A wheelchair's seat frame rocks 6 degrees each way on a level cross hinge, and this piece is the moving half of one of its two bearings. On the hinge axis it holds two bought plastic bushes, 12 mm inside, 14 outside and 11 long under a flange 1 thick and 20 across, and it works between two fixed lugs 31 mm apart; a 25 mm square steel tube rises from it, leaning 18 degrees to the rear, and another runs level to the rear, splayed 7 degrees outward. Each bearing carries up to 700 N, and ten of these are needed a year.

Two tubes have to be welded to a bearing housing, so I start from solid square bar, 35 mm, in S235. Its flats take both tubes. The leaning one has a footprint of 26.3 mm on a flat that is 31 mm between its rounded edges, which leaves about 2.4 mm fore and aft for the weld, and 1.5 mm at each side; 10.5 mm of steel stays round the bore.

The length follows from the lugs: 31 mm less two flanges of 1 mm and 0.5 mm of play at each side gives 28. The bushes go in 11 mm from each end and leave 6 between them.

Welding pulls the bore out of shape and out of line, so both eyes are drilled and reamed to 14 mm together after welding. The mouths open to 15 mm to lead the plastic bushes in. The 700 N spread over two 12 mm bushes is only 2.4 MPa.

The part in OpenSCAD (millimetres):

```openscad
// Rocker eye. z runs along the hinge axis and y is up; the origin is the middle of the bore.

$fn = 96;

SIDES = [-1, 1];  // the two ends of the bore
EYE_W = 35;
EYE_L = 28;
EYE_BORE = 14;
EYE_MOUTH = 15;
SLEEVE_R = 2;
eps = 0.01;

// A 90 degree countersink, d wide at z = 0 and narrowing along +z.
module countersink(d) {
    translate([0, 0, -eps])
        cylinder(h = d / 2 + eps, r1 = d / 2 + eps, r2 = 0);
}

module eye() {
    difference() {
        linear_extrude(height = EYE_L, center = true)
            offset(r = SLEEVE_R)
                square(EYE_W - 2 * SLEEVE_R, center = true);
        cylinder(h = EYE_L + 2 * eps, d = EYE_BORE, center = true);
        for (s = SIDES)
            translate([0, 0, s * EYE_L / 2])
                rotate([s > 0 ? 180 : 0, 0, 0])
                    countersink(EYE_MOUTH);
    }
}

eye();
```
